Four pins like this form the cross of a universal joint at the end of a simulator's leg. Distances run outward from the joint's centre, along the pin.

- Centre block: face at 35 mm; 30 mm bore with its floor at 18 mm; M10 thread beyond the floor.
- Needle cup in the yoke's ear: for a 30 mm shaft, 20 mm long, centred at 47 mm. The needles run directly on the pin.
- Ear's outer face: 58 mm. A thrust washer, 32 × 54 × 1.5 mm, lies outside it and must keep 0.1 mm of play.
- Load: 12 kN across the pin at the cup, reversing.
- Motion: swings up to ±40°, for hours a day.
- Must come out from outside.
- 480 a year.

Needles on bare steel call for a hard, true surface. The pin is turned from 100Cr6, hardened through to 60 HRC and ground to 29.98 mm.

It stands on the bore's floor, so its length sets the play: 58 + 0.1 + 1.5 − 18 = 41.6 mm under the head. The 52 mm head backs the washer. An M10 screw through an 11 mm bore clamps the pin, and an 18 mm counterbore sinks the screw's head.

The load acts 12 mm outside the block's face. 12 kN × 12 mm on a section modulus of 2,600 mm³ gives 55 MPa.

A 2 mm wide relief under the head lets the grinding wheel run out. The counterbore's floor has a 0.8 mm radius, because a sharp corner there could crack in the quench.

The part in build123d (millimetres):

```python
"""Trunnion. z = 0 is the head's underside, 59.6 mm from the joint's centre; z points outward."""

from build123d import *

CLEAR = {3: 3.4, 4: 4.5, 5: 5.5, 6: 6.6, 8: 9, 10: 11, 12: 13}
CBORE = {8: (14, 8.5), 10: (17, 10.5)}  # diameter, depth
YOKE_GAP = 72
EAR = 22
YOKE_L = YOKE_GAP + 2 * EAR
BLOCK_W = 70
BLOCK_SEAT = 17
PIN_D = 30
PIN_HEAD_D, PIN_HEAD_H, PIN_RELIEF, THRUST_T, END_PLAY = 52, 8, 2, 1.5, 0.1
PIN_CBORE, PIN_FILLET = 18, 0.8
PIN_L = YOKE_L / 2 + END_PLAY + THRUST_T - (BLOCK_W / 2 - BLOCK_SEAT)
PIN_FIT = PIN_D - 0.02


def half_section(outside, inside=()):
    """The half section of a round piece, from (diameter, z) points that rise in z."""
    inside = inside or [(0, outside[0][1]), (0, outside[-1][1])]
    with BuildSketch(Plane.XZ) as half:
        Polygon(*[(d / 2, z) for d, z in [*outside, *inside[::-1]]], align=None)
    return half.sketch


def step(d, z0, z1, start=0, end=0):
    """One diameter of a profile, with a chamfer at either end; in a bore the chamfers are negative."""
    return [(d - 2 * start, z0)] * bool(start) + [(d, z0 + abs(start)), (d, z1 - abs(end))] + [(d - 2 * end, z1)] * bool(end)


def trunnion_profile(journal=PIN_FIT):
    floor = PIN_HEAD_H - CBORE[10][1]
    return (step(journal, -PIN_L, 0, 1 + (journal - PIN_FIT) / 2) + step(PIN_HEAD_D, 0, PIN_HEAD_H, 0, 1),
            step(CLEAR[10], -PIN_L, floor) + step(PIN_CBORE, floor, PIN_HEAD_H))


with BuildPart() as pin:
    revolve(half_section(*trunnion_profile()), Axis.Z)
    fillet(pin.edges().filter_by(GeomType.CIRCLE).filter_by(lambda edge: abs(edge.radius - PIN_CBORE / 2) < 0.01).sort_by(Axis.Z)[0], PIN_FILLET)
    with BuildSketch(Plane.XZ):
        with Locations((PIN_D / 2 + PIN_RELIEF, -PIN_RELIEF / 2)):
            SlotOverall(3 * PIN_RELIEF, PIN_RELIEF)
    revolve(axis=Axis.Z, mode=Mode.SUBTRACT)

result = pin.part
```
